Wet air entering the bowl of a compressed air filter must be set spinning, so that water drops are thrown on to the bowl's wall, and this part does it without moving. A screwed holder with an M24 thread and a 29 mm flange clamps it against a flat face of the body, 4 mm above the flange and also 29 mm across, with roughly 400 N; no unfiltered air may slip inward between these faces. The air comes down outside them, within the bowl's 38.3 mm bore, which is turned on and off around the part for cleaning. The valve downstream opens 87 mm² at most, so the passage here should be clearly larger; it works at up to 16 bar and -10 to 60 °C, and the yearly need is 60,000.

Spin comes from sixteen slanted vanes around a plain clamping ring. Acetal takes the water, and injection moulding makes all the vanes at once.

The vanes lie at about 32° to the disc's plane and each covers 5 mm of the circumference. At the ring their pitch is 5.7 mm, so they don't overlap when seen from above. Two mould halves can therefore pull straight apart, without slides.

Between the vanes there are gaps of about 2.2 mm by 4.3 mm: 16 × 2.2 × 4.3 = 150 mm², well above the valve's 87 mm².

The ring is 4 mm high, 29 mm outside and 24.3 mm inside, so it passes over the M24 thread and covers almost the full width of the flange. Over its 197 mm², 400 N presses with 2 MPa and keeps dirty air out of the joint. The vanes end at 37.6 mm, which leaves 0.35 mm all round for the bowl to turn.

The model, in FreeCAD:

```python
"""Swirl disc. Its slanted vanes spin the air that enters the bowl."""

import FreeCAD as App
import Part
from FreeCAD import Vector

HOLDER_D = 24
SPIGOT_D = 29
VANES, SWIRL_H, SWIRL_D, VANE_RUN, VANE_T = 16, 4, 37.6, 5, 1.2

ORIGIN, Z = Vector(0, 0, 0), Vector(0, 0, 1)


def section(*corners):
    """A closed outline in the XZ plane from corners (x, height)."""
    points = [Vector(x, 0, z) for x, z in corners]
    return Part.Face(Part.makePolygon(points + points[:1]))


def make_ring(outside, bore, height):
    """A plain ring that stands on z = 0."""
    return Part.makeCylinder(outside / 2, height).cut(Part.makeCylinder(bore / 2, height))


run = VANE_RUN / 2
pitch = 360 / VANES

vane = section((-run, 0), (VANE_T / 2 - run, 0), (run, SWIRL_H - VANE_T), (run, SWIRL_H), (run - VANE_T / 2, SWIRL_H), (-run, VANE_T))
vane = vane.rotated(ORIGIN, Z, 90).translated(Vector(HOLDER_D / 2 + 1, 0, 0))
vane = vane.extrude(Vector(SWIRL_D / 4, 0, 0))

# The air passage between two neighbouring vanes, outside the clamping ring
inner, outer = SPIGOT_D / 2, SWIRL_D / 2 + 1
sector = section((inner, 0), (outer, 0), (outer, SWIRL_H), (inner, SWIRL_H)).revolve(ORIGIN, Z, 2 * pitch)
sector = sector.rotated(ORIGIN, Z, -pitch / 2)
pieces = sector.cut([vane, vane.rotated(ORIGIN, Z, pitch)])
passage = max(pieces.Solids, key=lambda solid: solid.Volume)

# The seam of the rim lies in a passage, so that every vane tip is one face
disc = make_ring(SWIRL_D, HOLDER_D + 0.3, SWIRL_H).rotated(ORIGIN, Z, pitch / 2)
disc = disc.cut([passage.rotated(ORIGIN, Z, i * pitch) for i in range(VANES)])

result = disc
Part.show(result)
```
